This is the main body of a self-cooled servo motor; 12,000 a year. z = 0 is the machine's mounting face, plus toward the shaft end.

- Machine: 98 square flange, spigot 95 j6 x 3, four 9 mm holes on a 115 circle. M8 socket screws, heads 13 across, go in from behind on washers 15 across.
- Shaft seal: 35 outside, 7 wide, front at -1.5.
- Ball bearing: 47 outside, front face at -12.5, must slide axially; a 2 mm spring sits before it. It carries 670 N radially.
- Stator: 90.06 js6, from -35.5 to -91.5, with a 3 mm pin centred on its rim at 105° over the front 16 mm. Coil heads stand 11 mm out. It must stay put at 11.55 N m and 145 °C.
- Rear housing at -105: spigot 90.36 x 4.5, M4 screws at (±41.8, ±28.2), 2.5 mm dowel at (27.6, -44.1).

It sheds the winding's heat and keeps out water jets. Width at most 110.

The body must locate seal, bearing and stator on one axis, so all three seats sit in one piece. Die-cast A380 suits the volume and conducts heat. Four slides form the outside, which keeps the long sides free of draft. Seats and faces carry stock for turning.

At 98 across the flats, 4 mm of wall remains over the 90 J7 stator bore. The fit is 0.027 to 0.084 tight when cold. Aluminium outgrows the steel when hot, so a groove is cast for the pin, 3.2 wide at its closed end. A 1.2 mm shoulder stops the stack at -35.5.

The bearing seat is 47.02, so the ring can slide. Six ribs stiffen the 4 mm front wall. The corners are cut back behind the flange so that the M8 heads clear the wall by about 1.2 mm. On the bare casting, the 0.8 mm radius at the wall's foot would reach 0.6 mm under the 15 mm washer's rim and tilt it, so each hole has a spot face on the flange's back, 15.6 across and 0.3 deep. That leaves the washer 0.3 mm all round: the screw can stand 0.5 mm off centre in its hole, and the washer's play on the screw gives back 0.2. The back's draft takes 0.08 mm of the depth. The cut goes 0.1 mm into the wall, so a 14 mm end mill with a 13 mm neck and 97 mm of reach circles it from behind. The M4 threads are blind, 12 deep, and let no water through.

CAD program (build123d, mm):

```python
"""Front housing."""

import math
from functools import cache
from build123d import *

FLANGE, FLANGE_T, FLANGE_R = 98, 8.5, 8
MOUNT_PCD, MOUNT_HOLE = 115, 9  # for M8 socket screws on ISO 7092 washers, 15 across, which the corner recesses are sized for
SPOT_D, SPOT_DEPTH, SPOT_H = 15.6, 0.3, 2  # spot faces that keep the washers off the radius at the wall's foot; cut higher than a washer is thick
SPIGOT_D = 95
SPIGOT_H = 3
AXIS_H = FLANGE / 2
FRONT_L = 105
SEAM = -FRONT_L
SLIDE_DRAFT = 0.6
STOCK = 0.5  # on machined faces of the castings
EDGE_BREAK = 0.3  # on the cut edges of the flange's face, spigot and seal boss
TOP_HALF, WALL_LEAN = 31.7, 8  # top flat, and the steep wall that falls from it
RIB_X, RIB_Y, SIDE_HALF = 45.8, 32.2, 19.2  # screw ribs and side flats
EDGE_R, RECESS_R, ROOT_R = 2.5, 5, 0.8
SEAM_CHAMFER = 0.5
SCREW_X, SCREW_Y = 41.8, 28.2
HOUSING_SCREWS = [(x, y) for x in (-SCREW_X, SCREW_X) for y in (-SCREW_Y, SCREW_Y)]
SLOTS, SHEET, SHEETS = 12, 0.5, 112
STACK = SHEET * SHEETS
STACK_FRONT = -35.5
STACK_REAR = STACK_FRONT - STACK
STATOR_D = 90
PHASE_ANGLE = 225  # the phase socket stands over the second tooth
TOOTH_ANGLES = [PHASE_ANGLE + (k - 1) * 360 / SLOTS for k in range(SLOTS)]
PIN_D = 3
PIN_PLAY = 0.1
PIN_ANGLE = TOOTH_ANGLES[9]
SLEEVE = (20, 25, 12.5)  # hardened track for the seal, pressed on with retaining compound up to the front bearing; its face is the shaft end's shoulder
FRONT_BEARING = (20, 47, 14)
FRONT_BEARING_Z = -SLEEVE[2]
SEAL, SEAL_Z, SPRING = (25, 35, 7), -1.5, (38.8, 46.4, 2)  # seal and boss stand back from the shoulder, clear of a hub
FRONT_WALL, FRONT_HUB_R, FRONT_HUB_END, FRONT_RIBS = (-1, -5), 27.5, -25, 6
FLANGE_POCKET, POCKET_DEPTH = [(46.6, 16.2, 1.2), (46.6, 33.5, 2), (36.9, 33.5, 1.5)], 5
FLUTES = [(42.5, 60, 14), (36.9, 33, 18)]  # radius, angle and width; they core the corners out as far as the flange's back, 3.5 short of its pockets
PILOT_D = 90.4
DOWEL_AT = (27.6, -44.1)
DOWEL_D = 2.5
DOWEL_SUNK = 6
PITCH = {3: 0.5, 4: 0.7, 6: 1}
HOUSING_TAP = (4, 12, 15)


def tan(degrees):
    return math.tan(math.radians(degrees))


def polar(r, degrees):
    return r * math.cos(math.radians(degrees)), r * math.sin(math.radians(degrees))


def both_sides(corners):
    """An outline from its half above the X axis."""
    return [*corners, *((x, -y, *r) for x, y, *r in reversed(corners) if y)]


def four_sides(corners):
    """An outline from its first quarter."""
    return both_sides([*corners, *((-x, y, *r) for x, y, *r in reversed(corners) if x)])


def outline(corners):
    """The face inside the corners (x, y) or (x, y, radius)."""
    spots, bends = [Vector(*c[:2]) for c in corners], []
    for k, p in enumerate(spots):
        radius = corners[k][2] if len(corners[k]) > 2 else 0
        a, b = (spots[k - 1] - p).normalized(), (spots[(k + 1) % len(spots)] - p).normalized()
        half = math.radians(a.get_angle(b)) / 2
        reach, inset = radius / math.tan(half), radius / math.sin(half) - radius
        bends.append((p + a * reach, p + (a + b).normalized() * inset, p + b * reach) if radius else (p,))
    edges = []
    for bend, following in zip(bends, bends[1:] + bends[:1]):
        if len(bend) == 3:
            edges.append(Edge.make_three_point_arc(*bend))
        if (following[0] - bend[-1]).length > 1e-5:
            edges.append(Edge.make_line(bend[-1], following[0]))
    face = Face(Wire(edges))
    return face if face.normal_at().Z > 0 else -face


def lathed(corners):
    """The solid that the corners (r, z) or (r, z, radius) sweep about Z."""
    return Solid.revolve(Plane.XZ * outline(corners), 360, Axis.Z)


def at_z(z):
    return Plane.XY.offset(z)


MOUNT_HOLES = [polar(MOUNT_PCD / 2, 45 + 90 * k) for k in range(4)]


def wall_x(y):
    """Where the steep wall of a corner recess stands at the height y, at the flange."""
    return TOP_HALF + (AXIS_H - y) * tan(WALL_LEAN)


def body_corners(inset=0):
    """Side flats, screw ribs, corner recesses and top flats."""
    side, rib, shelf, wall = AXIS_H - inset, RIB_X - inset, RIB_Y - inset, inset / math.cos(math.radians(WALL_LEAN))
    return four_sides([(side, SIDE_HALF - 0.9 - inset / 2, EDGE_R - inset), (rib, SIDE_HALF + 0.7 - inset / 2, 1 + inset), (rib, shelf, EDGE_R - inset),
                       (wall_x(shelf) - wall, shelf, RECESS_R + inset), (wall_x(side) - wall, side, EDGE_R - inset)])


@cache
def front_skin():
    """Four slides form the outside, so only the flange's back has draft."""
    with BuildPart() as skin:
        with BuildSketch(Plane.YZ):
            back = [(y, -FLANGE_T - (MOUNT_HOLES[0][1] - abs(y)) * tan(SLIDE_DRAFT)) for y in (-FLANGE, 0, FLANGE)]
            add(outline([*back, (FLANGE, STOCK), (-FLANGE, STOCK)]))
        extrude(amount=FLANGE, both=True)
        extrude(outline(body_corners(-0.03)), amount=SEAM - STOCK)
        fillet(skin.edges().filter_by(lambda e: abs(e.center().Z + FLANGE_T) < 1 and e.length < FLANGE / 1.5 and max(abs(e.center().X), abs(e.center().Y)) < AXIS_H + 1), ROOT_R)
        with BuildSketch(at_z(STOCK)):
            RectangleRounded(FLANGE, FLANGE, FLANGE_R)
        extrude(amount=SEAM - 2, mode=Mode.INTERSECT)
        with BuildPart(mode=Mode.SUBTRACT):  # the chamfer at the seam
            with BuildSketch(at_z(SEAM - STOCK)):
                Rectangle(2 * FLANGE, 2 * FLANGE)
            extrude(amount=SEAM_CHAMFER + 2 * STOCK)
            for z, inset in ((SEAM - STOCK, SEAM_CHAMFER + STOCK), (SEAM + SEAM_CHAMFER + STOCK, -STOCK)):
                with BuildSketch(at_z(z)):
                    add(outline(body_corners(inset)))
            loft(ruled=True, mode=Mode.SUBTRACT)
    return skin.part


def tapped(size, thread, depth):
    """A blind tapped hole from z = 0 down, with the drill's point."""
    core = (size - PITCH[size]) / 2
    return lathed([(0, 0), (size / 2 + 0.3, 0), (size / 2, -0.3), (size / 2, -thread), (core, -thread), (core, -depth), (0, -depth - core * tan(20))])


def reamed(d, depth):
    """A blind hole for a dowel from z = 0 down, with its lead-in and the drill's point."""
    return lathed([(0, 0), (d / 2 + 0.3, 0), (d / 2, -0.3), (d / 2, -depth), (d / 2 - 0.1, -depth), (d / 2 - 0.1, -depth - 1), (0, -depth - 1 - (d / 2 - 0.1) * tan(20))])


def core_pin(mouth, top, bottom, draft=1.5):
    """A tapered pin of the die, from the z of its root to the z of its tip."""
    return lathed([(0, top), (mouth / 2, top), (mouth / 2 - abs(top - bottom) * tan(draft), bottom), (0, bottom)])


SPRING_FLOOR, SEAL_FLOOR = FRONT_BEARING_Z + SPRING[2], SEAL_Z - SEAL[2]
SPIGOT_TURNED = [(SPIGOT_D / 2 - 0.5, SPIGOT_H), (SPIGOT_D / 2, SPIGOT_H - 0.5), (SPIGOT_D / 2, 0)]
SEAL_SEAT = [(SEAL[1] / 2 + 0.4, SEAL_Z), (SEAL[1] / 2, SEAL_Z - 1), (SEAL[1] / 2, SEAL_FLOOR)]
STATOR_SEAT = [(PILOT_D / 2 + 0.4, SEAM), (PILOT_D / 2, SEAM + 1), (PILOT_D / 2, STACK_REAR - 4), (STATOR_D / 2, STACK_REAR - 3), (STATOR_D / 2, STACK_FRONT)]
FRONT_SEAT = [(FRONT_BEARING[1] / 2 + 0.6, FRONT_HUB_END), (FRONT_BEARING[1] / 2 + 0.01, FRONT_HUB_END + 1), (FRONT_BEARING[1] / 2 + 0.01, SPRING_FLOOR)]
SHAFT_WAY_R, SHAFT_WAY_Z, SHOULDER_R = 14.5, (SEAL_FLOOR + SPRING_FLOOR) / 2, STATOR_D / 2 - 1.2
SEAL_BOSS_R, DISH_R = SEAL[1] / 2 + 3.3, 44.8
PIN_AT = polar(STATOR_D / 2, PIN_ANGLE)


def cast_spigot():
    with BuildPart() as spigot:
        with BuildSketch():
            Circle(SPIGOT_D / 2 + 0.6)
        extrude(amount=SPIGOT_H + STOCK, taper=3)
    return spigot.part


def flange_cores():
    """What the die's flange half forms: the dish inside the spigot, the seal's seat, the mounting holes and a pocket on each side of them.
    The pockets lie too near the spigot for a chamfer mill, so their mouths are cast with the break."""
    seal, top = SEAL[1] / 2, SPIGOT_H + STOCK
    dish = lathed([(0, top), (DISH_R, top), (DISH_R - 0.4, FRONT_WALL[0], 0.8), (SEAL_BOSS_R + 5.7, FRONT_WALL[0], 2), (SEAL_BOSS_R + 3.2, -5.5, 1.2), (SEAL_BOSS_R + 0.3, -5.5, 1),
                   (SEAL_BOSS_R, SEAL_Z + STOCK), (seal - 0.3, SEAL_Z + STOCK), (seal - 0.7, SEAL_FLOOR + STOCK, 0.5), (SHAFT_WAY_R + 0.1, SEAL_FLOOR + STOCK),
                   (SHAFT_WAY_R, SHAFT_WAY_Z), (0, SHAFT_WAY_Z)])
    with BuildPart() as pockets:
        for flare, depth, draft in ((0, POCKET_DEPTH, 4), (STOCK + EDGE_BREAK, 2 * EDGE_BREAK, 45)):
            with BuildSketch(at_z(STOCK)):
                with PolarLocations(0, 4):
                    add([outline(FLANGE_POCKET), outline([(y, x, r) for x, y, r in FLANGE_POCKET])])
                offset(amount=flare)
            extrude(amount=-depth - STOCK, taper=draft)
        add(cast_spigot(), mode=Mode.SUBTRACT)
    return [dish, *pockets.solids(), *(Pos(*p) * core_pin(MOUNT_HOLE - 0.3, 1, -FLANGE_T - 0.2) for p in MOUNT_HOLES)]


@cache
def front_room():
    seat, bore, mouth = FRONT_BEARING[1] / 2, STATOR_D / 2, SEAM - 1
    with BuildPart() as room:
        add(lathed([(0, mouth), (bore - 0.05, mouth), (bore - 0.9, STACK_FRONT - STOCK), (SHOULDER_R, STACK_FRONT - STOCK), (SHOULDER_R - 0.6, FRONT_WALL[1], 1),
                    (FRONT_HUB_R + 0.7, FRONT_WALL[1], 1), (FRONT_HUB_R, FRONT_HUB_END, 1), (seat - 0.3, FRONT_HUB_END), (seat - 0.9, SPRING_FLOOR - STOCK, 0.5),
                    (SHAFT_WAY_R + 0.1, SPRING_FLOOR - STOCK), (SHAFT_WAY_R, SHAFT_WAY_Z), (0, SHAFT_WAY_Z)]))
        for r, angle, d in FLUTES:
            neck = d / 2 - (STACK_FRONT - STOCK - mouth) * tan(SLIDE_DRAFT)
            flute = lathed([(0, mouth), (d / 2, mouth), (neck, STACK_FRONT - STOCK), (neck - 0.35, -FLANGE_T, 1), (0, -FLANGE_T)])
            for way in (angle, -angle, 180 + angle, 180 - angle):
                add(Rot(0, 0, way) * Pos(r, 0) * Rot(0, 0, 180) * flute)
        with BuildSketch(at_z(STACK_FRONT + STOCK)):  # the key's groove, which its draft opens to a funnel
            with Locations(Pos(*PIN_AT) * Rot(0, 0, PIN_ANGLE) * Pos(-1.5, 0)):
                SlotCenterToCenter(3, PIN_D + 2 * PIN_PLAY)
        extrude(amount=mouth - STACK_FRONT - STOCK, taper=-SLIDE_DRAFT)
        with BuildSketch(at_z(FRONT_WALL[1] + 1)):
            with Locations(*[Rot(0, 0, a) * Pos(39, 0) for a in range(0, 360, 360 // FRONT_RIBS)]):
                Rectangle(26, 3.4)
        extrude(amount=-13, taper=2.5, mode=Mode.SUBTRACT)
    return room.part


@cache
def front_casting():
    with BuildPart() as casting:
        add([front_skin(), cast_spigot()])
        add([*flange_cores(), front_room()], mode=Mode.SUBTRACT)
    return casting.part


with BuildPart() as housing:
    add(front_casting())
    add(lathed([(40, SPIGOT_H), *SPIGOT_TURNED, (FLANGE, 0), (FLANGE, 5), (40, 5)]), mode=Mode.SUBTRACT)
    add(lathed([(0, 1), (SEAL_BOSS_R + 1, 1), (SEAL_BOSS_R + 1, SEAL_Z), *SEAL_SEAT, (0, SEAL_FLOOR)]), mode=Mode.SUBTRACT)
    add(lathed([(0, SEAM - 2), (FLANGE, SEAM - 2), (FLANGE, SEAM), *STATOR_SEAT, (0, STACK_FRONT)]), mode=Mode.SUBTRACT)
    add(lathed([(0, FRONT_HUB_END), *FRONT_SEAT, (0, SPRING_FLOOR)]), mode=Mode.SUBTRACT)
    with Locations(*MOUNT_HOLES):
        Hole(MOUNT_HOLE / 2, FLANGE_T + 1)
    face, boss = (housing.faces().filter_by(Plane.XY).sort_by_distance((r, 0, z))[0] for r, z in ((AXIS_H, 0), (SEAL_BOSS_R, SEAL_Z)))
    mouths = face.edges().filter_by(GeomType.CIRCLE).filter_by(lambda e: math.isclose(e.radius, MOUNT_HOLE / 2))
    chamfer([*face.outer_wire().edges(), *mouths, *boss.outer_wire().edges()], EDGE_BREAK)
    add(lathed([(DISH_R + EDGE_BREAK, SPIGOT_H), (DISH_R - 1, SPIGOT_H), (DISH_R - 1, SPIGOT_H - 1 - EDGE_BREAK)]), mode=Mode.SUBTRACT)
    with Locations(*[(x, y, SPOT_DEPTH - FLANGE_T) for x, y in MOUNT_HOLES]):
        Cylinder(SPOT_D / 2, SPOT_H, align=(Align.CENTER, Align.CENTER, Align.MAX), mode=Mode.SUBTRACT)
    with Locations(*[Location((x, y, SEAM), (180, 0, 0)) for x, y in HOUSING_SCREWS]):
        add(tapped(*HOUSING_TAP), mode=Mode.SUBTRACT)
    with Locations(Location((*DOWEL_AT, SEAM), (180, 0, 0))):
        add(reamed(DOWEL_D, DOWEL_SUNK), mode=Mode.SUBTRACT)

result = housing.part
```
